In a wafer robot's reach slide, this piece couples the ball nut to the carriage above it. Take the screw's axis as y 0, z 0, and the nut's flange seat as x 0, with the nut's body toward +x.
- Nut: body 24 mm across and 30 long; flange with two M4 holes at y ±16, z 0.
- Carriage: a groove 43 mm wide, its roof at z 16. A shim of about 1 mm goes between, picked at assembly. The carriage is screwed down from above with M4 at x 6 and 21, y ±16.5.
- Fixed plate below at z -17; the block runs over it.
- Force along the screw: 320 N from the drive, up to 1.5 kN when the carriage hits its buffers.
- Two per robot, 120 a year.

Space under the carriage sets the height: the top at z 15 leaves room for the shim, and the underside at z -15 runs 2 mm above the fixed plate. At 42 mm wide the block has 0.5 mm on each side in the groove. It is 27 mm long, which puts each row of carriage screws 6 mm from an end.

Aluminium 6061-T6, milled in the vise, is ample. A buffer stop gives 1.5 kN x 15 mm = 22 N m at the joint. Tipping about an end, with the rows 6 and 21 mm away, the far pair takes about 0.5 kN each, which an M4 holds easily.

The 24 mm bore has a lead-in where the nut enters. The threads for nut and carriage cross in plan, so the upper ones are blind: they end about 3 mm above the nut's screw holes.

The model, in build123d:

```python
"""Slide nut block, drawn where it sits in the slide: the nut's flange seat is at x -100, the screw's axis at y 0, z 29."""

import math
from typing import NamedTuple
from build123d import *

PITCH = {3: 0.5, 4: 0.7, 5: 0.8, 6: 1, 8: 1.25, 12: 1.75, 16: 2}
TAP_DRILL = {3: 2.5, 4: 3.3, 5: 4.2, 6: 5, 8: 6.8, 12: 10.2, 16: 14}
DRILL_POINT = 140
LEAD_IN = 0.5
LEFT = (-1, 0, 0)
FRONT = (0, -1, 0)
DOWN = (0, 0, -1)
CUT = Mode.SUBTRACT
ON = (Align.CENTER, Align.CENTER, Align.MIN)


class Screws(NamedTuple):
    """Like screws: where their heads bear, the way they point, and the grip up to the tapped face."""
    head: str
    d: int
    length: float
    way: tuple
    at: list
    grip: float

    def moved(self, *frames):
        way = (Location((0, 0, 0), frames[0].orientation) * Pos(self.way)).position
        return self._replace(way=tuple(way), at=[tuple((f * Pos(p)).position) for f in frames for p in self.at])

    def side(self, axis, s):
        """Those that lie toward s on an axis."""
        return self._replace(at=[p for p in self.at if p["xyz".index(axis)] * s > 0])

    def places(self, along=0):
        return [Location(Plane(Vector(p) + Vector(self.way) * along, z_dir=self.way)) for p in self.at]

    def threads(self, depth):
        return [{"male": False, "d": self.d, "pitch": PITCH[self.d], "from": tuple(a.position), "to": tuple(b.position)}
                for a, b in zip(self.places(self.grip), self.places(self.grip + depth))]


def pm(size):
    return -size, size


def grid(xs, ys, zs):
    xs, ys, zs = (v if isinstance(v, (tuple, list)) else [v] for v in (xs, ys, zs))
    return [(x, y, z) for x in xs for y in ys for z in zs]


def polar(r, angle, z=0):
    return r * math.cos(math.radians(angle)), r * math.sin(math.radians(angle)), z


class BallScrew(NamedTuple):
    """Catalogue sizes of a ball screw and its flanged nut."""
    d: float
    lead: float
    thread: float
    nut_d: float
    nut_l: float
    flange_d: float
    flange_t: float
    flats: float
    bolt_circle: float
    bolt: int
    angles: tuple
    journal: float
    journal_l: float
    drive: float
    drive_l: float
    tail: float
    sunk: float = 0


SMALL_SUPPORT = dict(bore=8, length=23, width=52, height=17, foot=17, boss=12.5, holes=38, screw=5)


def nut_screws(screw, face, length):
    """Through the nut's flange, whose seat lies at z = face with the nut's body below it."""
    grip = screw.flange_t - screw.sunk
    return Screws("Cap", screw.bolt, length, DOWN, [polar(screw.bolt_circle / 2, a, face + grip) for a in screw.angles], grip)


HEAD_T = 12
SLIDE_AXIS = HEAD_T + SMALL_SUPPORT["height"]
SLIDE_DRIVE = Location(Plane((-203, 0, SLIDE_AXIS), x_dir=FRONT, z_dir=LEFT))
SLIDE_SCREW = BallScrew(12, 5, 418, 24, 40, 40, 10, 30, 32, 4, (0, 180), 8, 32, 6, 30, 6)
SLIDE_NUT_X, SLIDE_NUT_Y, SLIDE_NUT_Z = (-100, -73), 21, (14, 44)
SLIDE_NUT_FACE = SLIDE_DRIVE.position.X - SLIDE_NUT_X[0]
SLIDE_NUT_SCREWS = nut_screws(SLIDE_SCREW, SLIDE_NUT_FACE, 16).moved(SLIDE_DRIVE)
SLIDE_NUT_BLOCK_SCREWS = Screws("Cap", 4, 10, DOWN, grid((-94, -79), pm(16.5), SLIDE_NUT_Z[1] + 4), 4)


def block(x, y, z, mode=Mode.ADD):
    with Locations((sum(x) / 2, sum(y) / 2, sum(z) / 2)):
        Box(abs(x[1] - x[0]), abs(y[1] - y[0]), abs(z[1] - z[0]), mode=mode)


def rod(d, z, plane=Plane.XY, at=(0, 0), mode=Mode.ADD):
    with Locations(plane * Pos(*at, min(z))):
        Cylinder(d / 2, abs(z[1] - z[0]), align=ON, mode=mode)


def bore(d, z, plane=Plane.XY, at=(0, 0)):
    """A fitted bore with a lead-in at z[0]."""
    rod(d, z, plane, at, CUT)
    with Locations(plane * Pos(*at, z[0]) * Rot(180 * (z[1] < z[0]), 0, 0)):
        Cone(d / 2 + LEAD_IN, d / 2, LEAD_IN, align=ON, mode=CUT)


def holes(places, d, depth, point=False):
    with Locations(*places):
        Cylinder(d / 2, depth, align=ON, mode=CUT)
        if point:
            with Locations((0, 0, depth)):
                Cone(d / 2, 0, d / 2 / math.tan(math.radians(DRILL_POINT / 2)), align=ON, mode=CUT)


def tapped(*patterns, through=0):
    for p in patterns:
        depth = through or math.ceil(p.length - p.grip + 2 * PITCH[p.d])
        holes(p.places(p.grip), p.d, depth)
        if not through:
            holes(p.places(p.grip), TAP_DRILL[p.d], depth + 2 * PITCH[p.d], point=True)


YZ = Plane.YZ  # u = y, v = z, w = x

with BuildPart() as part:
    block(SLIDE_NUT_X, pm(SLIDE_NUT_Y), SLIDE_NUT_Z)
    bore(SLIDE_SCREW.nut_d, SLIDE_NUT_X, YZ, (0, SLIDE_AXIS))
    tapped(SLIDE_NUT_SCREWS, SLIDE_NUT_BLOCK_SCREWS)

result = part.part
```
